This cover closes the motor end of a ball screw axis and holds the screw's fixed bearing, 30 mm across and 14 mm wide, against 1,550 N both ways at 0 to 60 °C; 3,000 are needed a year. Measured from the screw axis in the joint with the profile, the bearing starts 6.8 mm outward, under a 5 mm retainer, a 35.6 mm disc with four round-ended lugs 7.6 mm wide, with four M3 screws (heads 1.65 mm high) on a 43 mm circle at 45, 117, 225 and 333°, while the profile offers M4 threads at (±11, −41.5) and (±24.75, +10) and 3 mm dowels at (±22.25, 0). The motor needs a flat face, a collar 42 mm across and 2.5 mm high, and four M4 holes on a 49 mm circle at 0, 90, 180 and 270°; a push-in buffer 4 mm long must present its face 21 mm inward at (0, −16.9), and a seal strip's upturned end, under a 1.5 mm bar and two M3 button heads at (±16.5, +21), must not stand proud of the joint.

The stack sets the thickness: 6.8 + 14 + 5 + 1.65 = 27.45 mm, so a 28 mm cover keeps the retainer's screw heads 0.55 mm under the motor face.

I cast it in A356 by gravity die casting and machine the bearing bore, collar and faces. The buffer's post is cast with 2° of draft and some stock, then milled straight along with the joint face; cast straight, it would stick in the die. Two cored pockets, 19 mm deep, take out metal below the bearing.

The bearing rests on a shoulder with a 24 mm bore. The recess floor lies 0.25 mm below the bearing's outer face, so the retainer presses on the ring and not on the casting. The bearing may be 0.12 mm narrow, so I hold the 13.75 mm from shoulder to recess floor to ±0.1 mm, which leaves the ring at least 0.25 − 0.12 − 0.1 = 0.03 mm proud; a general ±0.2 mm could leave the ring 0.07 mm loose. One dowel has a round hole and the other a 4 mm slot, so both go in despite small pitch errors.

A post 17 mm long and 7.5 mm across carries the buffer. Around its 3.6 mm hole, full thrust gives 1,550/34 = 46 MPa. The strip's end, bar and heads stack to 3.25 mm and sit in a pocket 3.5 mm deep.

The model below is the machined cover, so its post is straight.

The model, in build123d:

```python
"""Drive cover. The origin is on the screw axis in the joint, with Z outward and Y up.
Heights among the constants are above the profile's underside, which lies AXIS_Z below the screw axis."""

import math
from build123d import *

AXIS_Z = 49.5
PITCH = {3: 0.5, 4: 0.7, 5: 0.8, 6: 1.0, 10: 1.0}
CLEAR = {3: 3.4, 4: 4.5}
DOWEL_D = 3
DOWEL_DEEP = 4.5
DOWEL_SLOT_L = 4
LEAD_IN = 0.3
WIDTH = 60
SENSOR_DEEP = 5
CAVITY_W = 39
COVER_SCREWS = [(side * y, z) for y, z in ((11, 8), (24.75, 59.5)) for side in (-1, 1)]
COVER_DOWELS = [(side * (CAVITY_W / 2 + WIDTH / 2 - SENSOR_DEEP) / 2, AXIS_Z) for side in (-1, 1)]  # at the drive end, level with the screw
COVER_W, COVER_BOTTOM, COVER_DRAFT = 61, 1, 1
COVER_BEVEL_IN, COVER_BEVEL_DOWN, COVER_CORNER_R = 2.2, 6.5, 1.6
COVER_EDGE, COVER_BORE_D = 0.6, 9
DRIVE_T, DRIVE_TOP, DRIVE_PARTING, DRIVE_BORE_DEEP = 28, 78, 2.5, 5
DRIVE_SLOPE_L, DRIVE_SLOPE_DOWN, DRIVE_FACET = 5, 0.5, 8
POCKET_W, POCKET_H, POCKET_R, POCKET_DRAFT = 16, 17, 4, 3
POCKETS = [(side * 16.5, 22.5 - AXIS_Z) for side in (-1, 1)]
DRIVE_POCKET_DEEP = 19
BUFFER_STEM_L = 5
BUFFER_HOLE_D = 3.6
BUFFER_Z, POST_D, POST_L = 32.6, 7.5, 17  # the buffer's post, cast with draft and stock, then milled to this size
SPIGOT_D, SPIGOT_H, RECESS_D = 42, 2.5, 36
MOTOR_PCD, MOTOR_THREAD = 49, 8  # depth
LUG_PCD, NOTCH_D = 43, 8
LUG_ANGLES = (45, 117, 225, 333)  # between the motor's screws
LUG_THREAD = 8
FIXED_BEARING = (10, 30, 14, 18)
SHOULDER_Z, SHOULDER_BORE = 6.8, 24  # so that the retainer's screw heads lie 0.55 under the motor face
RETAINER_Z = SHOULDER_Z + FIXED_BEARING[2]
RETAINER_NIP = 0.25  # the retainer bears on the outer ring alone; at 0.7 N m its screws give three times the thrust
BAR_PITCH = 33
HOOK_SCREW_Z = 70.5
HOOK_THREAD = 7.5
HOOK_SCREWS = [(side * BAR_PITCH / 2, HOOK_SCREW_Z) for side in (-1, 1)]
HOOK_POCKET_W, HOOK_POCKET_Z, HOOK_POCKET_R, HOOK_POCKET_DEEP = 47, (64.5, 75.5), 2.2, 3.5
LOW = (Align.CENTER, Align.CENTER, Align.MIN)
HIGH = (Align.CENTER, Align.CENTER, Align.MAX)


def rounded_polygon(corners):
    """A sketch through the corners (x, y, radius), each rounded to its own radius."""
    with BuildSketch() as sketch:
        with BuildLine():
            Polyline([c[:2] for c in corners], close=True)
        make_face()
        for radius in sorted({c[2] for c in corners} - {0}):
            spots = [Vector(c[:2]) for c in corners if c[2] == radius]
            fillet([v for v in sketch.vertices() if any((Vector(v) - s).length < 1e-6 for s in spots)], radius)
    return sketch.sketch


def both_sides(half):
    """The corners of a symmetric outline, from those of its right half."""
    return half + [(-x, y, r) for x, y, r in reversed(half)]


def tap_drill_depth(size, thread):
    return thread + 1.6 * PITCH[size]


def tapped_holes(size, thread):
    """Blind tapped holes at the current locations, with chip room under the thread."""
    Cylinder(size / 2, thread, align=HIGH, mode=Mode.SUBTRACT)
    Cylinder((size - PITCH[size]) / 2, tap_drill_depth(size, thread), align=HIGH, mode=Mode.SUBTRACT)


def seats(diameter, depth, mouth=None):
    """Blind holes with a lead-in chamfer at the current locations."""
    mouth = mouth or diameter + 2 * LEAD_IN
    Cylinder(diameter / 2, depth, align=HIGH, mode=Mode.SUBTRACT)
    Cone(diameter / 2, mouth / 2, (mouth - diameter) / 2, align=HIGH, mode=Mode.SUBTRACT)


def dowel_slot(dowels):
    """The second of two dowels stands in a slot that points at the first, so that both go in."""
    (x0, y0), (x1, y1) = dowels
    with BuildSketch() as slot:
        with Locations((x1, y1)):
            SlotOverall(DOWEL_SLOT_L, DOWEL_D, rotation=math.degrees(math.atan2(y1 - y0, x1 - x0)))
    return slot.sketch


def on_cover(places):
    return [(y, z - AXIS_Z) for y, z in places]


def cover_outline(top):
    side, top = COVER_W / 2, top - AXIS_Z
    return both_sides([(side, COVER_BOTTOM - AXIS_Z, COVER_CORNER_R), (side, top - COVER_BEVEL_DOWN, 8), (side - COVER_BEVEL_IN, top, COVER_CORNER_R)])


def cover_casting(thickness, top, parting, pocket_deep, flank):
    """The cover's body as cast: drafted from the parting, cut to a flank outline, and cored with two pockets."""
    outline = Plane.XY.offset(parting) * rounded_polygon(cover_outline(top))
    flank = Plane.YZ * rounded_polygon(flank)
    with BuildPart() as casting:
        extrude(outline, amount=parting, dir=(0, 0, -1), taper=math.degrees(math.atan(0.4 / parting)))
        extrude(outline, amount=thickness - parting - COVER_EDGE, dir=(0, 0, 1), taper=COVER_DRAFT)
        extrude(casting.faces().sort_by(Axis.Z)[-1], amount=COVER_EDGE, taper=45)
        extrude(flank, amount=COVER_W, both=True, mode=Mode.INTERSECT)
        with BuildSketch():
            with Locations(*POCKETS):
                RectangleRounded(POCKET_W, POCKET_H, POCKET_R)
        extrude(amount=pocket_deep, taper=POCKET_DRAFT, mode=Mode.SUBTRACT)
        fillet([e for f in casting.faces().filter_by(Plane.XY) if abs(f.center().Z - pocket_deep) < 1e-6 for e in f.edges()], 2)
    return casting.part


def drive_cover_casting():
    top, bottom = DRIVE_TOP - AXIS_Z, -AXIS_Z
    draft = math.tan(math.radians(COVER_DRAFT))
    knee = top - 0.1 - draft * (DRIVE_T - DRIVE_SLOPE_L - DRIVE_PARTING)
    flank = [(bottom, 0, 0), (top - 0.05, 0, DRIVE_PARTING - 0.1), (knee, DRIVE_T - DRIVE_SLOPE_L, 20), (knee - DRIVE_SLOPE_DOWN, DRIVE_T, 0), (bottom, DRIVE_T, 0)]
    body = cover_casting(DRIVE_T, DRIVE_TOP, DRIVE_PARTING, DRIVE_POCKET_DEEP, flank)
    with BuildPart() as casting:
        add(body)
        for side in (-1, 1):  # the lower front corners are cut off
            split(bisect_by=Plane((side * COVER_W / 2, COVER_BOTTOM - AXIS_Z, DRIVE_T - DRIVE_FACET), z_dir=(side * 0.9, -1, 1)), keep=Keep.BOTTOM)
    return casting.part


def cover_blank(casting, thickness, clear, bore_deep):
    """The casting with the buffer's post and the screw holes."""
    with BuildPart() as cover:
        add(casting)
        with Locations((0, BUFFER_Z - AXIS_Z)):
            Cylinder(POST_D / 2, POST_L, align=HIGH)
        with Locations(Plane((0, BUFFER_Z - AXIS_Z, -POST_L), z_dir=(0, 0, -1))):
            seats(BUFFER_HOLE_D, BUFFER_STEM_L + 1)
        with Locations(*[(x, y, thickness) for x, y in on_cover(COVER_SCREWS)]):
            CounterBoreHole(clear / 2, COVER_BORE_D / 2, bore_deep, thickness)
    return cover.part


def lugs(diameter):
    """Places on a circle, one for each of the retainer's lugs, with X pointing outward."""
    return [Rot(0, 0, angle) * Pos(diameter / 2, 0) for angle in LUG_ANGLES]


blank, slot = cover_blank(drive_cover_casting(), DRIVE_T, CLEAR[4], DRIVE_BORE_DEEP), dowel_slot(on_cover(COVER_DOWELS))
floor = RETAINER_Z - RETAINER_NIP  # its depth from the bearing's shoulder is held within 0.1 either way
with BuildPart() as cover:
    add(blank)
    with Locations((0, 0, DRIVE_T)):
        Cylinder(SPIGOT_D / 2, SPIGOT_H, align=LOW)
    chamfer(cover.edges().group_by(Axis.Z)[-1], LEAD_IN)
    with BuildSketch(Plane.XY.offset(floor)):  # recess for the retainer and its lugs
        Circle(RECESS_D / 2)
        with Locations(*lugs(LUG_PCD / 2)):
            SlotCenterToCenter(LUG_PCD / 2, NOTCH_D)
    extrude(amount=DRIVE_T, mode=Mode.SUBTRACT)
    with Locations((0, 0, floor)):
        seats(FIXED_BEARING[1], floor - SHOULDER_Z, FIXED_BEARING[1] + 1)
        Hole(SHOULDER_BORE / 2, floor)
        with Locations(*lugs(LUG_PCD)):
            tapped_holes(3, LUG_THREAD)
    with Locations((0, 0, DRIVE_T)):
        with PolarLocations(MOTOR_PCD / 2, 4):
            tapped_holes(4, MOTOR_THREAD)
    with Locations(Plane((*on_cover(COVER_DOWELS)[0], 0), z_dir=(0, 0, -1))):
        seats(DOWEL_D, DOWEL_DEEP)
    extrude(slot, amount=DOWEL_DEEP, mode=Mode.SUBTRACT)
    with BuildSketch():  # sinks the strip's upturned end, its bar and their screws below the joint face
        with Locations((0, sum(HOOK_POCKET_Z) / 2 - AXIS_Z)):
            RectangleRounded(HOOK_POCKET_W, HOOK_POCKET_Z[1] - HOOK_POCKET_Z[0], HOOK_POCKET_R)
    extrude(amount=HOOK_POCKET_DEEP, mode=Mode.SUBTRACT)
    with Locations(*[Plane((x, y, HOOK_POCKET_DEEP), z_dir=(0, 0, -1)) for x, y in on_cover(HOOK_SCREWS)]):
        tapped_holes(3, HOOK_THREAD)

result = cover.part
```
